In each pole of a 40.5 kV circuit breaker, this part brings the current out to the lower line. Sizes are in mm from the pole's axis.

- It is clamped between a porcelain's ground end below (176 outside, 124 inside, in a flange of 290) and a flat insulating ring above (294 outside, 124 inside). Eight M12 bolts on a circle of 264 pass through.
- Two upright copper bars of 30 come up inside, 24 to the front and 24 to the rear. The rear one feeds this part, ends 36 above the porcelain and must slide as it warms. The front one passes without contact.
- SF6 at 0.45 MPa gauge must flow through, but not leak out.
- The line's lug bolts on behind: four 14.3 holes at 44.45 pitch, centred at 208. It pulls with 750 N in any horizontal direction.
- Current: 1,600 A; 40 kA for 4 s.
- Outdoors, −25 to +40 °C.
- 600 a year.

Terminal, gas joint and bar contact meet here, so I make them one piece and save two current joints. It is milled on both sides from a plasma-cut blank of 6061-T6, silver plated for its contacts, and painted on the rim.

The disc is 286 mm across and 34 mm thick. The thickness comes from the rear bar's socket: a 31 mm hole with two grooves for sprung contact bands 12 mm wide. The bands carry 1,000 A each and let the bar slide. The front bar passes through a 44 mm hole with 7 mm of gas all round.

Two 20 mm holes let the gas through. An O-ring groove in each face seals against the porcelain and the ring.

The pad is 104 × 16 mm and flares into the disc. It reaches 250 mm from the axis, so the first lug holes start 32 mm outside the ring. Across two holes, 1,206 mm² of metal remains: 1,600/1,206 = 1.3 A/mm². At 40 kA for 4 s that section warms by roughly 70 K (33² × 4 × 0.04/2.4, from current density, time, resistivity and heat capacity).

CAD program (CadQuery, mm):

```python
"""Terminal disc. The lower terminal: the rear copper bar plugs into it, the front bar passes clear."""

from math import cos, radians, sin
import cadquery as cq


def polar(radius, angle, centre=(0, 0)):
    return centre[0] + radius * cos(radians(angle)), centre[1] + radius * sin(radians(angle))


def corners(half_x, half_y, centre=(0, 0)):
    return [(centre[0] + i * half_x, centre[1] + j * half_y) for i in (-1, 1) for j in (-1, 1)]


DISC_Z = 1528
RING_Z = 1562
HEAD_FLANGE = dict(circle=264)
FLANGE_BOLTS = 8
COLUMN_SEAL = (145, 5)
GROOVE_DEPTH, GROOVE_WIDTH = 0.78, 1.32  # in cords
DISC_D = 286
STEM_HOLE = 31
STEM_PASSAGE = 44
STEM_GROOVE = 33
STEM_BANDS = (4, 18)
GAS_HOLES, GAS_HOLE = [(-42, 0), (42, 0)], 20
PAD_W = 104
PAD_T = 16
PAD_R = 8
PAD_REACH = 250
NEMA_PITCH, NEMA_HOLE, NEMA_AT = 44.45, 14.3, 208  # NEMA four-hole pads
LOWER_NEMA = corners(NEMA_PITCH / 2, NEMA_PITCH / 2, (0, NEMA_AT))
BAND_H = 12
PRIMARY_Y = 24
CLEARANCE = {12: 13.5}


def seal_groove(seal, start):
    """The groove of an O-ring in a face, as a ring to cut from the metal."""
    outer = seal[0] / 2 + seal[1]  # the gas presses the ring against the outer wall
    return (
        cq.Workplane("XY", origin=(0, 0, start))
        .circle(outer)
        .circle(outer - seal[1] * GROOVE_WIDTH)
        .extrude(seal[1] * GROOVE_DEPTH)
    )


height = RING_Z - DISC_Z
pad, root = (height - PAD_T) / 2, polar(DISC_D / 2 - 0.5, 55)
neck_y = root[1] + root[0] - PAD_W / 2
half = [root, (PAD_W / 2, neck_y), (PAD_W / 2, PAD_REACH)]

# NEMA four-hole pad
nema_pad = (
    cq.Workplane("XY", origin=(0, 0, pad))
    .polyline(half + [(-u, v) for u, v in reversed(half)])
    .close()
    .extrude(PAD_T)
    .edges("|Z")
    .filter(lambda e: abs(e.Center().y - neck_y) < 0.001)
    .fillet(20)
    .edges("|Z")
    .edges(">Y")
    .fillet(PAD_R)
)

piece = (
    cq.Workplane("XY")
    .circle(DISC_D / 2)
    .extrude(height)
    .union(nema_pad)
    .faces(">Z")
    .workplane(origin=(0, 0, 0))
    .pushPoints(LOWER_NEMA)
    .hole(NEMA_HOLE)
    .polarArray(HEAD_FLANGE["circle"] / 2, 0, 360, FLANGE_BOLTS)
    .hole(CLEARANCE[12])
    .pushPoints([(0, PRIMARY_Y)])
    .hole(STEM_HOLE)
    .pushPoints([(0, -PRIMARY_Y)])
    .hole(STEM_PASSAGE)
    .pushPoints(GAS_HOLES)
    .hole(GAS_HOLE)
)

# Grooves for the two contact bands that hold the rear bar.
for z in STEM_BANDS:
    piece = piece.cut(cq.Workplane("XY", origin=(0, PRIMARY_Y, z)).circle(STEM_GROOVE / 2).extrude(BAND_H))

piece = piece.cut(seal_groove(COLUMN_SEAL, height - COLUMN_SEAL[1] * GROOVE_DEPTH))
piece = piece.cut(seal_groove(COLUMN_SEAL, 0))

result = piece
```
